Inside the alternator's terminal box, four copper bars stand on insulators, and two rails carry the insulators. One design serves for both rails, so we need 200 a year.

A rail spans the 547 mm between the steel end walls of the box. Measured from the inner face of the front wall, the insulators stand at 115.5, 185.5, 255.5 and 360.5 mm. Each is 40 mm across and 40 mm high and has an M8 stud, 10 mm long, in its foot.

A rail bears up to about 15 kg of copper. The harder case is a short circuit of 10 kA, taken as 25 kA at its peak. Neighbouring bars then push each other apart along the rail with about 0.9 kN. Nearly all of that can reach one rail, 46 mm above its top face.

The box is closed, and warm when the set runs.

A straight piece of flat bar does this job: S235, 50.8 × 12.7 mm, sawn to 547 mm so that it fits between the end walls. It is welded to them and painted with the frame.

The width gives each 40 mm insulator a full seat, with 5 mm to spare on either side. The thickness comes from the thread. All 10 mm of the M8 stud engage, and its tip stays inside the bar.

The short circuit tips an insulator with 900 N at 46 mm. At a tapped hole 42.8 mm of width is left, so the stress is 900 × 46 / 1,150 = 36 MPa, far below what S235 bears.

The four holes are tapped right through, which is simpler than blind holes and leaves no chips at the bottom. There are no other features.

The model, in build123d:

```python
"""Terminal rail.

x runs from the face of the engine's flywheel housing; the inner face of the box's front wall is at x = 621.52.
y = 0 is the middle of the rail's width, and z = 0 its top face, on which the insulators stand.
"""

from build123d import *

SHEET = 3.04
PAD = 12.7
Z = Vector(0, 0, 1)
CUT = Mode.SUBTRACT
GUSSET_X = (455, 692, 972, 1567, 2133, 2757, 3400, 4014)
MOUNT_X = (GUSSET_X[3], *GUSSET_X[5:])  # engine front and rear, alternator front and rear
FACE_X = 2900
BOX_X = (620, 1170)
TERMINAL_RAIL_X = (BOX_X[0] + SHEET / 2, BOX_X[1] - SHEET / 2)
CABINET_X = sum(MOUNT_X[2:]) / 2
BAR_W = 50.8
POLE_PITCH = 70
NEUTRAL = 175
BAR_X = [CABINET_X + x for x in (-POLE_PITCH, 0, POLE_PITCH, NEUTRAL)]


def block(xs, ys, zs, mode=Mode.ADD, at=Location()):
    spans = [sorted(s) for s in (xs, ys, zs)]
    add(at * Solid.make_box(*[b - a for a, b in spans], Plane(origin=tuple(a for a, _ in spans))), mode=mode)


def bosses(points, way, diameter, length, mode=Mode.ADD):
    add([Solid.make_cylinder(diameter / 2, length, Plane(origin=Vector(p), z_dir=way)) for p in points], mode=mode)


def drill(points, way, diameter, reach=10):
    """Holes through all that lies within reach of each point."""
    bosses([Vector(p) - way * reach for p in points], way, diameter, 2 * reach, CUT)


def about(middle, size):
    return middle - size / 2, middle + size / 2


with BuildPart() as piece:
    block(TERMINAL_RAIL_X, about(0, BAR_W), (-PAD, 0))
    drill([(x - FACE_X, 0, 0) for x in BAR_X], Z, 8, 15)

result = piece.part
```
